Outer cover of a self-rolling cat ball; the piece that it rolls on. Datum: ball centre, Z along the roll axis.
- Covers a rigid sphere of radius 20 mm, closed at the −Z pole.
- Ends at a ring whose edge has radius 14.5 mm, from z 15.9 to 15.4. Below that the ring's underside runs in to radius 13.6 at z 14.7. Ring and cover lie flush on one sphere of radius 21.5.
- The sphere has four pockets, 90° apart, each just over 6 mm wide from z 0 to −7, with a floor about 18.7 mm from the axis.
- Must not turn on the sphere or be lifted at its edge by claws.
- Rolls on its equator, leaning a few degrees; ball up to 50 g. Grip on tile and wood, quiet, no marks.
- Every degree needed to tip over the tread is lost from a small climbing margin.
- 300,000 a year.

The cover has to pass over a 40 mm sphere through its own 27 mm mouth, a stretch of 48 %. Silicone takes that and is soft on floors and teeth. It is compression moulded round a ball core and stretched off it.

The inside is drawn at radius 19.8, so it sits on the sphere with 1 % stretch. Four pads, 5.6 × 3.6 mm, reach in to 19 mm from the axis and sit in the pockets with a little play, so drive torque doesn't rest on friction alone. At the mouth a lip runs in to radius 13.5 and tucks under the ring. But their joint runs almost square to the sphere: in that direction the ring overlaps the lip by less than 0.2 mm, and alone would let a claw lift the edge. So a band of silicone adhesive, 3 mm wide from the lip's tip down, bonds the cover to the sphere all round, on primed plastic. Such a bond peels at 2 N per mm of edge or more; a claw that pulls at 5 mm of edge with 5 N, ten times the ball's weight, loads it with 1 N per mm. The adhesive is laid once the cover is on, with the lip rolled back, so that stretching doesn't wipe it off. It needs about a day to cure, and the cover then doesn't come off again whole.

The tread has 72 rounded ribs, 0.4 mm high at the equator. Their 5° pitch costs 2.5° of tipping at a start; half as many ribs would cost 5°. They fade to nothing at 32° to each side, which covers the lean and leaves smooth shoulders. The mould's parting line shows as a hairline on a meridian.

CAD program (FreeCAD, mm):

```python
"""Skin."""

import math
import FreeCAD as App
import Part
from FreeCAD import Vector

BALL_R = 21.5
RIB_COUNT, RIB_HEIGHT = 72, 0.4
TREAD_REACH, TREAD_STEPS = 32, 4  # degrees and sections to each side of the equator
SEAM_ANGLE, SEAM_WIDTH, SEAM_DEPTH = -20, 0.15, 0.1  # the mould's parting line
SKIN_GRIP = 0.2  # stretch on the shell, which swells the skin a little past the size drawn
KEY_WIDTH, KEY_HEIGHT, KEY_ROUND, KEY_LEAD, KEY_X, KEY_Z = 5.6, 3.6, 1, 0.5, 19, -2.2  # pads that sit in the sphere's pockets
RING_R = 14.5
LIP_R, RING_LAND = 13.6, 0.5  # the skin's lip tucks under the ring's edge, and is bonded to the sphere over 3 mm
SHELL_R = 20
HOOK_COUNT = 4  # the sphere's pockets

ORIGIN, AXIS_Z = Vector(0, 0, 0), Vector(0, 0, 1)


def leg(radius, other):
    """The second coordinate of a point on a circle."""
    return math.sqrt(radius**2 - other**2)


def polar(radius, angle):
    return radius * math.cos(math.radians(angle)), radius * math.sin(math.radians(angle))


RING_Z = leg(BALL_R, RING_R)


def tread_section(step):
    """The ring of ribs at one latitude: full height at the equator, none at the tread's edge."""
    pitch = 360 / RIB_COUNT
    crest, z = polar(BALL_R, TREAD_REACH * step / TREAD_STEPS)
    root = crest - RIB_HEIGHT * (1 - (step / TREAD_STEPS) ** 2)
    rib = Part.Arc(Vector(*polar(root, 0), z), Vector(*polar(crest, pitch / 2), z), Vector(*polar(root, pitch), z)).toShape()
    return Part.Wire([rib.rotated(ORIGIN, AXIS_Z, k * pitch) for k in range(RIB_COUNT)])


def skin_body():
    """The ball's outside as one solid: a tread of rounded ribs that fade out into two smooth shoulders."""
    sections = [tread_section(step) for step in range(-TREAD_STEPS, TREAD_STEPS + 1)]
    tread = Part.makeLoft(sections, True, False, False, 8)
    top = Part.makeSphere(BALL_R, ORIGIN, AXIS_Z, TREAD_REACH, 90, 360)
    bottom = Part.makeSphere(BALL_R, ORIGIN, AXIS_Z, -90, -TREAD_REACH, 360)
    return tread.fuse([top, bottom])


def skin_room():
    """What the skin is stretched over: the sphere, less a pad for each of its pockets, and the ring's edge."""
    inner, lip_r = SHELL_R - SKIN_GRIP, LIP_R - SKIN_GRIP / 2
    lip = Vector(lip_r, 0, leg(inner, lip_r))

    key = Part.makeBox(
        BALL_R - KEY_X, KEY_WIDTH, KEY_HEIGHT,
        Vector(KEY_X, -KEY_WIDTH / 2, KEY_Z - KEY_HEIGHT / 2),
    )
    middle = (KEY_X + BALL_R) / 2
    key = key.makeFillet(KEY_ROUND, [e for e in key.Edges if abs(e.CenterOfMass.x - middle) < 0.01])
    key = key.makeChamfer(KEY_LEAD, [e for e in key.Edges if abs(e.CenterOfMass.x - KEY_X) < 0.01])

    start = Vector(0, 0, -inner)
    arc = Part.Arc(start, Vector(inner, 0, 0), lip).toShape()
    lines = Part.makePolygon([
        lip,
        Vector(RING_R, 0, RING_Z - RING_LAND),
        Vector(RING_R, 0, BALL_R + 1),
        Vector(0, 0, BALL_R + 1),
        start,
    ])
    profile = Part.Face(Part.Wire([arc] + lines.Edges))
    profile.rotate(ORIGIN, AXIS_Z, 180 / HOOK_COUNT)
    room = profile.revolve(ORIGIN, AXIS_Z, 360)
    keys = [key.rotated(ORIGIN, AXIS_Z, k * 360 / HOOK_COUNT - SEAM_ANGLE) for k in range(HOOK_COUNT)]
    return room.cut(keys)


hollow = True

skin = skin_body()
if hollow:
    skin = skin.cut(skin_room())

# The parting line runs from the ring into the tread on both sides
seam_start, seam_dir = Vector(0, -SEAM_WIDTH / 2, 0), Vector(0, 1, 0)
seam = Part.makeCylinder(BALL_R + 1, SEAM_WIDTH, seam_start, seam_dir)
seam = seam.cut(Part.makeCylinder(BALL_R - SEAM_DEPTH, SEAM_WIDTH, seam_start, seam_dir))
skin = skin.cut(seam)

result = skin
Part.show(result)
```
